- Closes the top of a roller guard and keeps two sliding finger latches and their springs in place.
- Datum: midway between the latches; y aft from the guard's cross wall; z up from the tops of the guard's ABS guide ribs. All in mm.
- Guide ribs: x ±1 to ±2.75 and ±81.25 to about ±83, y 0 to 19.75.
- Latches: flat plates with their tops at z -0.2. On each, at x ±42, stands a block 17.2 wide, y 5.95 to 19.75, up to z 4.35. It slides 2.5 forward.
- Springs: 3.4 outside, x ±42, axis at z 1.6, between the wall and the block; 0.7 N at rest, 2.2 N pressed.
- The roller housing lies above, at z 4.6.
- Floor dust and hair get in here.
- 50,000 a year.

The forces are tiny, so this is a thin ABS moulding, the same plastic as the ribs, to which its flat underside can be welded. The plate is 1.4 mm thick and spans all four ribs, so one piece holds down both latches with 0.2 mm of play.

Two slots, open at the rear, let the latch blocks stand through. They are 17.8 mm wide, 0.3 mm clear on each side, and their front edges lie at y 3.45, where a block arrives after its 2.5 mm stroke.

The springs stand higher than the plate, so each gets a small tunnel, 4.1 mm wide at its mouth and 3.45 mm high inside. That leaves 0.15 mm over the coil. The tunnel's top is at z 4.4, 0.2 mm below the housing, which leaves a roof of 0.95 mm. Its inner walls lean by 5 degrees, so they form on a plain core from below and no slide is needed.

The model, in FreeCAD:

```python
"""Latch cover. The brief's datum lies at x 3, y 1.25, z 7.4 here; the axes point the same way."""

import math
import FreeCAD as App
import Part
from FreeCAD import Vector

DRAFT = 0.6
STEP_DRAFT = 5
TRAY_X = (-79.7, 97.3)
TRAY_Z = 12
GUARD_Y = (-46, 25.2)
GUARD_FLAT = (-25, 21)
GUARD_MID = 3
LATCH_XS, LATCH_HALF, LATCH_TRAVEL, LATCH_Z = (GUARD_MID - 42, GUARD_MID + 42), 39, 2.5, 5.7


def boss(x0, x1, y0, y1, z0, z1, taper=DRAFT):
    """Raises a rectangle from z0 to z1; it narrows on the way by the draft."""
    a, b, h = (x1 - x0) / 2, (y1 - y0) / 2, z1 - z0
    inset = h * math.tan(math.radians(taper))
    # a wedge narrows along y, so it is stood up along z
    s = Part.makeWedge(-a, 0, -b, -b + inset, -a + inset, a, h, b, b - inset, a - inset)
    s.rotate(Vector(0, 0, 0), Vector(1, 0, 0), 90)
    s.translate(Vector((x0 + x1) / 2, (y0 + y1) / 2, z0))
    return s


def plate(x0, x1, y0, y1, z0, z1):
    return Part.makeBox(x1 - x0, y1 - y0, z1 - z0, Vector(x0, y0, z0))


def spring_tunnels():
    return [boss(x - 2.05, x + 2.05, 0.8, 5.2, LATCH_Z + 1.7, 10.85, STEP_DRAFT) for x in LATCH_XS]


z = LATCH_Z + 1.7
p = plate(TRAY_X[0], LATCH_XS[1] + LATCH_HALF + 2, 1.4, GUARD_FLAT[1], z, z + 1.4)
for x in LATCH_XS:
    p = p.fuse(boss(x - 3.4, x + 3.4, 1.4, 4.6, z + 1.4, TRAY_Z - 0.2))  # tunnel over the spring
    p = p.cut(plate(x - 8.9, x + 8.9, 7.2 - LATCH_TRAVEL, GUARD_Y[1], z, TRAY_Z))
for tunnel in spring_tunnels():
    p = p.cut(tunnel)

result = p.removeSplitter()
Part.show(result)
```
